- The stiff core of a rubber lip seal that closes the turning seam of a robot joint. Rubber is moulded onto it.
- The seal sits in an 82 mm bore, against the stationary outer ring of a bearing. From that ring's face to the seam there is 2.5 mm.
- Its rubber rim snaps into a groove 82.8 mm across and is made 0.8 mm larger than that, so it is squeezed inward all round.
- Its lip runs on a flange 64 mm across and needs 2.5 mm of free rubber beside the flange to bend.
- The bearing's turning inner ring ends at 65 mm diameter and must not be touched.
- Grease on one side, damp workshop air on the other.
- Three per arm, 3,000 a year.

Rubber alone would give way under the squeeze at the rim, and the seal could creep out of its groove. A flat steel ring inside keeps it round.

The lip's free rubber ends at 69 mm diameter. One more millimetre of rubber on each side covers the ring's edge, so the bore is 71 mm. That is also well clear of the bearing's inner ring. A width of 4 mm brings the outside to 79 mm, with rubber left between it and the 82 mm bore for the rim to deform.

At 1.5 mm thick, the ring lies directly against the bearing and leaves 1 mm of rubber towards the seam.

The shape is a plain washer, so it is cut by laser from DC01 sheet and needs no tool. Phosphating and a coat of bonding agent hold the rubber. Phosphate alone keeps off little rust, so the bare face is wiped with oil after moulding.

The part in OpenSCAD (millimetres):

```openscad
// Large seam insert. Its own z = 0 is the face towards the seam, under 1 mm of rubber; the face at z = 1.5 lies against the bearing.

$fn = 180;

seam_lip_reach = 2.5;
seam_insert = 1.5;
seam_insert_width = 4;
seam_insert_cover = 1;

flange_d = 64;

eps = 0.01;

// Bore and outside of the steel ring in a seam's seal.
bore = flange_d + 2 * (seam_lip_reach + seam_insert_cover);
outside = bore + 2 * seam_insert_width;

module plain_ring(bore, outside, z0, z1) {
    translate([0, 0, z0])
        difference() {
            cylinder(d = outside, h = z1 - z0);
            translate([0, 0, -eps])
                cylinder(d = bore, h = z1 - z0 + 2 * eps);
        }
}

plain_ring(bore, outside, 0, seam_insert);
```
